- Closes the electronics end of a robot's wrist joint, and comes off for service. Datum: the joint's centre, with heights along its axis.
- Housing rim: a slanted plane that crosses the axis at 24 mm and tilts by 22°, highest at 0°. The wall there runs from 35 to 38 mm radius.
- Foam gasket on the rim: 2 mm thick, reaching 38.6 mm radius, to be squeezed to about 1.35 mm.
- Three posts, 5 mm hexagons with M3 threads, end at 47.6 mm, at 29 mm radius, at 60°, 180° and 300°. Nothing inside stands higher.
- A stretch fabric lies over the lid, so screw heads must not stand out.
- Coolant mist and dust, IP54; knocks from people nearby.
- 15,000 a year.

At this number a moulded lid is the cheap answer, and polypropylene stands both coolant and knocks. The wall is about 2 mm thick.

The mould parts along the slanted rim, so there is no undercut. The sides lean in from 38 mm radius near the rim to 34 at the top, which is more than 5° even on the deep side. The top lies at 54 mm with a 6.5 mm round, kind to the fabric.

The screw heads sit on 2 mm floors at the posts, 4.4 mm below the top. Their recesses run out through the side, so they release with the rest of the lid. The posts fix the lid's height and with it the gasket's squeeze, as long as the screws are held to 0.15 N m. That is about 250 N on the 12.6 mm² of floor that each post bears on, or 20 MPa; polypropylene yields at about 30, so twice the torque would crush the floor. At the rim a lip stands out to 38.9 mm and covers the foam's edge.

The screws pass into the dry side without seals of their own, so the splash test must look there.

CAD program (build123d, mm):

```python
"""Small lid."""

from collections import namedtuple
from functools import cache
from math import acos, cos, dist, radians, sin, tan
from build123d import *

SEAM_GAP = 0.5
LEAD = 0.5  # lead-in chamfers
DRAFT = 1.5
CARRIER_T = 3
CARRIER_LIP = 2
BOARD_T = 1.6
BOARD_POST = 15
PLATE_POST = 8
TALL_POST, SHORT_POST = 15, 5  # under the lid's screws
COVER_T = 1
GASKET_GAP = 1.35
LID_WALL = 2
PRELOAD_T = 1  # the wave washer under the front bearing, as fitted
WINDING_GAP = 1.2  # under the stator's end turns
SHIM_T = 1  # spacers and friction washers of the brake
STAR_T = 2
WAVE_T = 1.5
ENCODER_T, ENCODER_LAP, READER_GAP = 2, 0.8, 1.5  # the gap is from the board, on which a reader stands 1 high
STEADY_FLANGE = 0.8
LID_FLOOR, LID_RECESS = 2, 6.2
Metric = namedtuple("Metric", "pitch clear head sunk key")
METRIC = {2.5: Metric(0.45, 2.9, 4.5, 5.6, 2), 3: Metric(0.5, 3.4, 5.5, 6.72, 2.5), 4: Metric(0.7, 4.5, 7, 8.96, 3),
          5: Metric(0.8, 5.5, 8.5, 11.2, 4), 6: Metric(1, 6.6, 10, 13.44, 5), 8: Metric(1.25, 9, 13, 17.92, 6)}
Seam = namedtuple("Seam", "outer collar seat length count screw screw_length")
LARGE_SEAM = Seam(57.5, 55.8, 52.5, 11, 10, 4, 10)  # radial screws
SMALL_SEAM = Seam(37.5, 35.8, 33, 8.5, 8, 3, 8)  # radial screws
ARM_PINS = (*3 * ["+48V"], "BUS_A", "PE", *3 * ["GND"], "BUS_B", "PE")
WRIST_PINS = (*3 * ["+48V", "GND"], "BUS_A", "BUS_B", "PE", "PE")
TOOL_PINS = WRIST_PINS[2:]
FUSED_PINS = tuple(net.replace("+48V", "+48V_FUSED") for net in TOOL_PINS)


class Large:
    """Base, shoulder and elbow: size 25 gear, 76 mm motor."""
    name, seam = "Large", LARGE_SEAM
    radius, bore, mouth = 58, 55, -59
    rim_z, rim_tilt = 41, 18
    top_z, top_tilt, top_r, top_round = 61, 10, 56, 6
    gear_r, ring_r, gear_top = 31.75, 44, -51
    gear_bolt_r, gear_bolts, gear_screw_length = 51, 8, 30
    flange_bolt_r, flange_screw_length = 38, 12
    wall_top, front_bearing_z = -25, -23
    bearing, steady = (25, 37, 7), (15, 21, 4)  # 6805 on the shaft, F6702 on the guide tube
    seal, nose_seal = (25, 32, 4), (20, 26, 4)  # on the shaft, at the two sides of the gear's grease
    stator_r, rotor_r, stack, end_turns = 38, 22.5, (-14, 8), 4
    barrel_r, barrel_top, relief_r = 41.5, 17, 37.3  # under the stack the barrel is milled 1.1 clear of the end turns
    shaft_end_r, shaft_bore_r, rotor_seat_r, wave = 11, 9, 14, (-52, -40)
    guide_r, guide_bore_r, bundle = 8, 6, 4.4  # the guide tube, and across the ten wires in it
    shim_r, brake_r, lock_r, encoder_seat_r = 16, 28, 16, 10.25
    encoder_r, reader_r, pole = 17, 13.5, 1.5  # two tracks of 32 and 31 pole pairs
    mount_angle, mount_z, tie_post = -14, 41, (45, 19, -10)  # where the wires are tied: on the wall, and on the cover plate (angle, radius, heading)
    post_r, post_angles, lid_posts = 47, (45, 135, 225, 315), (TALL_POST, SHORT_POST, SHORT_POST, TALL_POST)
    board_r, flat_r, flats, motor_angle, brake_angle = 51, 44, (0,), 11, 270
    plugs = {"shaft": (0, 25, -12), "port": (0, 38.5, -12.5), "motor": (0, 32, 11), "brake": (270, 35, 15)}  # angle, radius, offset
    shaft_pins, port_pins, wire = ARM_PINS, ARM_PINS, "AWG22"
    bays = ([(38, -27, 3), (18, -22, 3), (18, 14, 8)], [(36, 0, 12)], [(36, 0, 12)], [(17, 0, 12)])  # of the cover plate, before each post: radius, offset, rounding
    window, window_z, boss_in, rib = (32, 44), 12, 47, 2


class Small:
    """The three wrists: size 14 gear, 50 mm motor."""
    name, seam = "Small", SMALL_SEAM
    radius, bore, mouth = 38, 35, -50
    rim_z, rim_tilt = 24, 22
    top_z, top_tilt, top_r, top_round = 54, 0, 34, 6.5
    gear_r, ring_r, gear_top = 17.75, 26, -43
    gear_bolt_r, gear_bolts, gear_screw_length = 32, 6, 20
    flange_bolt_r, flange_screw_length = 22, 10
    wall_top, front_bearing_z = -26, -24
    bearing, steady = (17, 26, 5), (10, 15, 4)  # 6803 on the shaft, F6700 on the guide tube
    seal, nose_seal = (17, 23, 3), (14, 20, 3)  # on the shaft, at the two sides of the gear's grease
    stator_r, rotor_r, stack, end_turns = 25, 14.5, (-17, -4), 4
    barrel_r, barrel_top, relief_r = 27.5, 4, None  # under the stack the barrel is cast 1 clear of the end turns
    shaft_end_r, shaft_bore_r, rotor_seat_r, wave = 7.5, 5.75, 10, (-45, -38)
    guide_r, guide_bore_r, bundle = 5.25, 3.5, 3  # the guide tube, and across the eight wires in it
    shim_r, brake_r, lock_r, encoder_seat_r = 11, 22, 12, 6.75
    encoder_r, reader_r, pole = 14.5, 11.25, 1.28  # two tracks of 32 and 31 pole pairs
    mount_angle, mount_z, tie_post = -18, 31, (180, 15, 110)  # where the wires are tied: on the wall, and on the cover plate (angle, radius, heading)
    post_r, post_angles, lid_posts = 29, (60, 180, 300), (TALL_POST,) * 3
    board_r, flat_r, flats, motor_angle, brake_angle = 33, 27, (0, 120), 127, 240
    plugs = {"shaft": (120, 20, -6.5), "port": (0, 20.5, 0), "motor": (120, 19, 8.5), "brake": (240, 25.5, 12)}  # angle, radius, offset
    shaft_pins, port_pins, wire = FUSED_PINS, WRIST_PINS, "AWG26"
    bays = 3 * [[(10, 0, 12)]]  # of the cover plate, before each post: radius, offset, rounding
    window, window_z, boss_in, rib = (22, 34), 9, 26.5, 0


for size in (Large, Small):
    size.deck = size.barrel_top + CARRIER_T
    size.board_z = size.deck + BOARD_POST
    size.board_angle = size.plugs["motor"][0]
    size.cover_z = size.board_z + BOARD_T + PLATE_POST
    size.stack_z = size.deck + 0.4
    size.lock_z = size.stack_z + 4 * SHIM_T + STAR_T + WAVE_T
    size.encoder_z = size.board_z - READER_GAP - ENCODER_T
    size.shaft_top = size.encoder_z + ENCODER_T - ENCODER_LAP
    size.rear_bearing_top = size.deck - CARRIER_LIP
    size.rear_bearing_z = size.rear_bearing_top - size.bearing[2]
    size.washer_z = size.front_bearing_z - PRELOAD_T
    size.winding_floor = size.stack[0] - size.end_turns - WINDING_GAP
    size.flange_back = size.mouth - SEAM_GAP - size.seam.length
    size.nose_seal_top = size.mouth - 1 + LEAD + size.nose_seal[2]
    size.guide_seat_r = size.steady[0] / 2
    size.steady_z = size.cover_z - STEADY_FLANGE


def polar(r, angle, *z):
    return (r * cos(radians(angle)), r * sin(radians(angle)), *z)


UP = (0, 0, 1)
Hole = namedtuple("Hole", "at along d depth kind sink pitch", defaults=("drill", 0, 0))


def contour(corners, closed=True):
    """Corners (x, y), (x, y, radius) or (x, y, -chamfer) as a chain of (x, y, r): r is the arc that ends there, positive if it turns left."""
    chain = []
    for k, (x, y, *size) in enumerate(corners):
        if not size or not size[0] or not closed and k in (0, len(corners) - 1):
            chain.append((x, y, 0))
            continue
        here = Vector(x, y)
        back, on = ((Vector(corners[(k + step) % len(corners)][:2]) - here).normalized() for step in (-1, 1))
        reach = -size[0] if size[0] < 0 else size[0] / tan(acos(back.dot(on)) / 2)
        a, b = here + back * reach, here + on * reach
        chain += [(a.X, a.Y, 0), (b.X, b.Y, max(size[0], 0) * (1 if on.cross(back).Z > 0 else -1))]
    return [p for k, p in enumerate(chain) if dist(p[:2], chain[k - 1][:2]) > 1e-6 or k == 0 and not closed]


def outline(corners, plane=Plane.XY):
    chain = contour(corners)
    with BuildSketch(plane) as sketch:
        with BuildLine():
            for a, b in zip(chain, chain[1:] + chain[:1]):
                RadiusArc(a[:2], b[:2], -b[2]) if b[2] else Line(a[:2], b[:2])
        make_face()
    return sketch.sketch


def drilled(places, along, d, depth, kind="drill", sink=0):
    return [Hole(at, along, d, depth, kind, sink) for at in places]


def pilot(hole):
    """Diameter and full depth of the drill that goes first."""
    if hole.kind == "tap":
        return round(hole.d - hole.pitch + 0.001, 1 if hole.d > 3 else 2), hole.depth + 2 * hole.pitch
    return (round(hole.d - (0.2 if hole.d < 13 else 0.5), 1), hole.depth + 0.6) if hole.kind == "ream" else (hole.d, hole.depth)


def bores(holes):
    """What a list of holes takes away."""
    cuts = []
    for hole in holes:
        (d, deep), r = pilot(hole), hole.d / 2
        wall = [(hole.sink / 2, 0), (r, hole.sink / 2 - r)] if hole.sink else [(r, 0)]
        wall += [(r, hole.depth), (d / 2, hole.depth), (d / 2, deep), (0, deep + (0 if hole.kind == "flat" else d / 2 * tan(radians(20))))]
        with BuildPart() as cut:
            revolve(outline([(0, 0), *wall], Plane.XZ), Axis.Z)
        cuts.append(Plane(hole.at, z_dir=hole.along) * cut.part)
    return cuts


def slanted_circle(z, tilt, r):
    """A circle round the module's axis, as a slanted plane cuts it."""
    with BuildSketch(Plane(Pos(0, 0, z) * Rot(0, -tilt, 0))) as sketch:
        Ellipse(r / cos(radians(tilt)), r)
    return sketch.sketch


def lid_seats(s):
    return [polar(s.post_r, a, s.cover_z + COVER_T + post) for a, post in zip(s.post_angles, s.lid_posts)]


def lid_recesses(s, wall):
    """The screws' recesses, which open toward the rim; with a wall, the bosses round them."""
    cuts = []
    for angle, (_, _, z) in zip(s.post_angles, lid_seats(s)):
        with BuildPart() as cut:
            with BuildSketch(Plane.XY.offset(z + LID_FLOOR - wall)):
                with Locations(Rot(0, 0, angle) * Pos(s.post_r + 8, 0)):
                    SlotCenterToCenter(16, LID_RECESS + 2 * wall)
            extrude(amount=20, taper=-DRAFT)
        cuts.append(cut.part)
    return cuts


@cache
def lid_body(s, wall=0):
    """The lid's outer body, or with a wall the room under it."""
    rim = s.rim_z + GASKET_GAP / cos(radians(s.rim_tilt))
    rows = [(rim - 1.5, s.radius - 1.4), (rim + 3, s.radius - wall)] if wall else [(rim, s.radius + 0.9), (rim + 2, s.radius + 0.7), (rim + 2.5, s.radius)]
    with BuildPart() as body:
        loft([*(slanted_circle(z, s.rim_tilt, r) for z, r in rows), slanted_circle(s.top_z - wall, s.top_tilt, s.top_r - wall)], ruled=True)
        fillet(body.faces().filter_by(GeomType.PLANE).sort_by(Axis.Z)[-1].edges(), s.top_round - wall)
        add(lid_recesses(s, wall), mode=Mode.SUBTRACT)
    return body.part


def lid_holes(s):
    return drilled(lid_seats(s), UP, METRIC[3].clear, LID_FLOOR, "flat")


s = Small

with BuildPart() as piece:
    add(lid_body(s))
    add(lid_body(s, LID_WALL), mode=Mode.SUBTRACT)
    add(bores(lid_holes(s)), mode=Mode.SUBTRACT)

result = piece.part
```
